- Links the roll motor of a camera gimbal to its tilt motor.
- Datum: on the roll axis, which runs along y (rearward); x across, z up.
- Roll motor: its turning face looks forward at y 19.
- Tilt motor: axis across at y −16, z 0; its fixed face looks outward at x 32, and the motor lies on the camera's side.
- Each motor has four M2.5 threads on a 19 mm circle and cables through an 8 mm bush in its centre.
- A fixed pin, 4.2 mm across, runs parallel to the roll axis 23.5 mm below it and reaches forward to y 17. This part must meet it just past 45° of roll, either way.
- A second 4.2 mm pin is pressed into this part at y 5.3, z 5.5, pointing at the camera, to stop the tilt.
- The looms leave the roll shaft in front and enter the tilt shaft from outside, through a grommet with an 8 mm neck and 2 mm between its lips.
- Carries about 0.2 kg outdoors; 100 a year.

The part itself can be the roll stop. If its lower edge lies 14 mm from the axis, the pin's flank meets it when 23.5 cos θ − 2.1 = 14, which is 47°. So the strip is 28 mm wide.

At that angle the pin touches 17 mm out from the axis. On the side away from the tilt motor the strip therefore runs on to x −24, so that its straight edge, before the 6 mm corner, still reaches 18 mm.

The rest is an L in 2 mm 5052, laser-cut, with one bend of 2 mm inside radius. The rear leg takes the roll motor. The side leg, with its inner face at x 32, runs forward to y −30 and takes the tilt motor. Bolt holes are 2.9 mm and the centre holes 8 mm.

The looms cross to the outside by an 8 mm hole at z −6.5, 12 mm below the tilt pin. That pin's hole is laser-cut in the flat together with the tilt motor's holes. All of them lie in the side leg, so the bend doesn't shift the tilt stop.

The model, in OpenSCAD:

```openscad
// Roll arm.

$fn = 96;
eps = 0.01;

CLEAR_M25 = 2.9;
PRESS_HOLE = 4.2;
TILT_AHEAD = 16;
ARM_T = 2;
ARM_W = 28;
ARM_CORNER = 6;
ARM_BORE = 8;
ARM_LOOM = 8;
GIMBAL_H = 16;
GIMBAL_PCD = 19;
ROLL_TAIL = 24;
TILT_STOP = [21.3, 5.5];
// the faces on which the roll and tilt motors stand
ROLL_BACK = 35;
TILT_OUT = 32;

ROLL_LOOM_Y = 21.5 - TILT_AHEAD;
ROLL_LOOM_Z = -6.5;
ROLL_FRONT = ROLL_BACK - GIMBAL_H;
TILT_END = -TILT_AHEAD - ARM_W / 2;

function arc(centre, r, from, to) =
    [for (i = [0 : $fn / 4]) let (a = from + (to - from) * i * 4 / $fn) centre + r * [cos(a), sin(a)]];

// The gimbal's sheet, bent at an inside radius of one thickness.
module bent_strip() {
    bend = [TILT_OUT - ARM_T, ROLL_FRONT - 2 * ARM_T];
    linear_extrude(ARM_W, center = true)
        polygon(concat(
            [[-ROLL_TAIL, ROLL_FRONT]],
            arc(bend, 2 * ARM_T, 90, 0),
            [[TILT_OUT + ARM_T, TILT_END], [TILT_OUT, TILT_END]],
            arc(bend, ARM_T, 0, 90),
            [[-ROLL_TAIL, ROLL_FRONT - ARM_T]]
        ));
}

// Rounds the two corners of a strip that starts at x = 0 and runs along +x.
module end_corners() {
    linear_extrude(ARM_T + 2 * eps, center = true)
        for (s = [0, 1]) mirror([0, s])
            translate([0, ARM_W / 2 - ARM_CORNER])
                difference() {
                    translate([-eps, 0]) square(ARM_CORNER + eps);
                    translate([ARM_CORNER, 0]) circle(ARM_CORNER);
                }
}

module motor_face_holes() {
    h = 2 * ARM_T + 2 * eps;
    cylinder(h = h, d = ARM_BORE, center = true);
    for (i = [-1, 1], k = [-1, 1])
        translate([i, k, 0] * GIMBAL_PCD / sqrt(8))
            cylinder(h = h, d = CLEAR_M25, center = true);
}

difference() {
    bent_strip();

    translate([-ROLL_TAIL, ROLL_FRONT - ARM_T / 2, 0]) rotate([90, 0, 0]) end_corners();
    translate([TILT_OUT + ARM_T / 2, TILT_END, 0]) rotate([90, 0, 90]) end_corners();

    translate([0, ROLL_FRONT, 0]) rotate([90, 0, 0]) motor_face_holes();
    translate([TILT_OUT, -TILT_AHEAD, 0]) rotate([0, 90, 0]) motor_face_holes();

    // tilt stop pin
    translate([TILT_OUT - eps, TILT_STOP[0] - TILT_AHEAD, TILT_STOP[1]])
        rotate([0, 90, 0]) cylinder(h = ARM_T + 2 * eps, d = PRESS_HOLE);

    // loom
    translate([TILT_OUT, ROLL_LOOM_Y, ROLL_LOOM_Z])
        rotate([0, 90, 0]) cylinder(h = 2 * ARM_T + 2 * eps, d = ARM_LOOM, center = true);
}
```
